A slim screwdriver spindle has a machined housing, 26 mm wide, half round on top over straight flanks. One piece must close its electronics pocket and hide two fixing screws. Positions are behind the housing's front face and from the tool axis.

- Pocket: in one flank, 24.8 x 21.2 mm, centred 25.4 behind and 22.4 below.
- Fixing screws: one in each flank, 10 behind, at axis height.
- Seat: 25 mm across the flanks, crown 12.1 above the axis, all sunk below the 13 mm radius skin.
- Seat outline: 6.75 to 45.85 behind over the crown, narrowing to 11.8 to 39.75 at its foot, 38.45 below.
- M2 tapped holes in both flanks: 35.5 below, 14.4 and 36.7 behind, mouths sunk to 3 mm.
- Nothing may stand proud; tools sit side by side.
- It comes off upward for access to plugs.
- Load: handling only. Indoor use.
- 600 a year.

The seat lies 0.5 mm under the skin on the flanks, so 0.5 mm stainless 304 sheet comes out flush and needs no coating. The blank is laser-cut and rolled to a half round of 12.5 mm inside radius with straight legs, so it slides on from above without being sprung open.

The legs fit the 25 mm seat. The crown keeps 0.4 mm of air, so the legs seat first and a small rolling error does no harm. The edge follows the seat's outline with a 0.25 mm gap.

Four M2 screws hold the legs near their feet, where the sheet is flat; the rolled part has no holes. A normal countersunk head is too deep for this sheet. The holes are 3 mm, countersunk to 3.7 mm, which uses 0.35 mm of the thickness. A low head sits flush there, and its cone passes on into the sunk mouth of the tapped hole.

The model, in FreeCAD:

```python
"""Cover."""

import FreeCAD as App
import Part
from FreeCAD import Vector
from math import radians, tan

BODY_D = 26
AXIS_HEIGHT = 44
BODY_R = BODY_D / 2
Z_HOUSING = 60.5
Z_TUBE = 108.5  # where the housing's skin ends; this and Z_HOUSING count from the tool's front end
LOW_SINK_D = 3.7
STUB_END = Z_TUBE - Z_HOUSING
FRONT_LEAN = 7
COVER_T = 0.5
COVER_FRONT, COVER_REAR, COVER_TAIL, COVER_BOTTOM, COVER_KNEE = 7, 39.5, 45.6, -38.2, 2.9
COVER_OUTLINE = [(COVER_FRONT, BODY_R + 2, 0), (COVER_FRONT, COVER_KNEE, 30), (COVER_FRONT + (COVER_KNEE - COVER_BOTTOM) * tan(radians(FRONT_LEAN)), COVER_BOTTOM, 2.5),
                 (COVER_REAR, COVER_BOTTOM, 2.5), (COVER_REAR, -10.3, 22), (COVER_TAIL, 9.3, 14), (COVER_TAIL, BODY_R + 2, 0)]
COVER_SCREWS, COVER_SCREW_Y, COVER_HOLE_D = (14.4, 36.7), -35.5, 3


def horseshoe(radius, bottom):
    """A half round on straight sides."""
    arc = Part.Arc(Vector(-radius, 0, 0), Vector(0, radius, 0), Vector(radius, 0, 0)).toShape()
    sides = Part.makePolygon([Vector(radius, 0, 0), Vector(radius, bottom, 0), Vector(-radius, bottom, 0), Vector(-radius, 0, 0)])
    return Part.Face(Part.Wire([arc] + sides.Edges))


def rounded_block(corners, half_width):
    """The side view's outline (z, y, corner radius), extruded along x to both sides."""
    points = [Vector(-half_width, y, z) for z, y, radius in corners]
    block = Part.Face(Part.makePolygon(points + points[:1])).extrude(Vector(2 * half_width, 0, 0))
    for z, y, radius in corners:
        if radius:
            corner = [e for e in block.Edges if e.CenterOfMass.distanceToPoint(Vector(0, y, z)) < 1e-3]
            block = block.makeFillet(radius, corner)
    return block


def sunk(seat, out, seat_d, clear, depth=3):
    """The seat of a countersunk M2 screw whose face lies at the point seat and looks along out."""
    sink = (seat_d - clear) / 2
    cone = Part.makeCone(clear / 2, (seat_d + 1) / 2, sink + 0.5, seat - out * sink, out)
    hole = Part.makeCylinder(clear / 2, depth - sink, seat - out * depth, out)
    return cone.fuse(hole)


def cover_screws(x):
    return [(Vector(way * x, COVER_SCREW_Y, z), Vector(way, 0, 0)) for way in (-1, 1) for z in COVER_SCREWS]


cover = horseshoe(BODY_R, -AXIS_HEIGHT).extrude(Vector(0, 0, STUB_END))
cover = cover.cut(horseshoe(BODY_R - COVER_T, -AXIS_HEIGHT).extrude(Vector(0, 0, STUB_END)))
cover = cover.common(rounded_block(COVER_OUTLINE, BODY_D))
for seat, out in cover_screws(BODY_R):
    cover = cover.cut(sunk(seat, out, LOW_SINK_D, COVER_HOLE_D))

result = cover.removeSplitter()
Part.show(result)
```
